A 15 W motor turns a shaker's crankshaft through a round polyurethane belt, 3 mm thick, and this pulley on the crankshaft has to halve the motor's 3,200 rpm; the motor's own pulley measures 24 mm at the cord's middle. Heights count from the top of the drive base: the shaft is 14 mm across from 2 mm up and has a flat, 1 mm deep and 4.2 mm wide, centred at 8 mm, the belt runs at 15 mm, and a counterweight turns with the shaft from 19 mm upward. The belt is endless and is stretched on over the rim by hand, and 2,000 pulleys are made a year.

Half the speed from a 24 mm pulley takes 48 mm at the cord's middle. The torque is only 15 / 168 = 0.09 N m, so aluminium is strong enough. The pulley is turned from bar, with bore and groove cut in one chucking so that the belt runs true.

The shaft's flat lies 7 mm below the belt. That gives the shape: a hub 26 mm across and 8 mm high, with a 6 mm sheave on top. Together they stand from 4 to 18 mm and leave 1 mm to the counterweight. An M4 set screw in the middle of the hub bears on the flat, which sets height and angle at once. The hub's wall gives it 13 - 7 = 6 mm of thread.

The bore is 14.03 mm and slides onto the shaft. The groove is 3.6 mm wide with a round bottom at a radius of 22.5 mm, so a 3 mm cord runs at 24. The rim ends only 0.5 mm beyond the cord's middle, so the belt needs little stretch to pass over it.

CAD program (build123d, mm):

```python
"""Shaft pulley; z = 0 is the hub's underside, 4 mm above the top of the drive base."""

from build123d import *

SHAFT_D = 14
HUB_R = 13
PULLEYS = (48, 24)
HUB_H = 8
SHEAVE_H = 6
CORD = 3
SHEAVE_LIP, CORD_GROOVE, SLIP_FIT = 0.5, 3.6, 0.03


def set_screw_hole(z):
    with BuildPart() as hole:
        with BuildSketch(Plane.YZ.shift_origin((0, 0, z))):
            Circle(2)  # M4
        extrude(amount=HUB_R + 1)
    return hole.part


pitch = PULLEYS[0]
hub_r = HUB_R
bore = SHAFT_D + SLIP_FIT

with BuildPart() as part:
    with BuildSketch(Plane.XZ):
        Polygon((bore / 2, 0), (hub_r, 0), (hub_r, HUB_H), (pitch / 2 + SHEAVE_LIP, HUB_H), (pitch / 2 + SHEAVE_LIP, HUB_H + SHEAVE_H), (bore / 2, HUB_H + SHEAVE_H), align=None)
        with Locations(((pitch - CORD) / 2 + 4, HUB_H + SHEAVE_H / 2)):
            SlotOverall(8, CORD_GROOVE, mode=Mode.SUBTRACT)
    revolve(axis=Axis.Z)
    add(set_screw_hole(HUB_H / 2), mode=Mode.SUBTRACT)

result = part.part
```
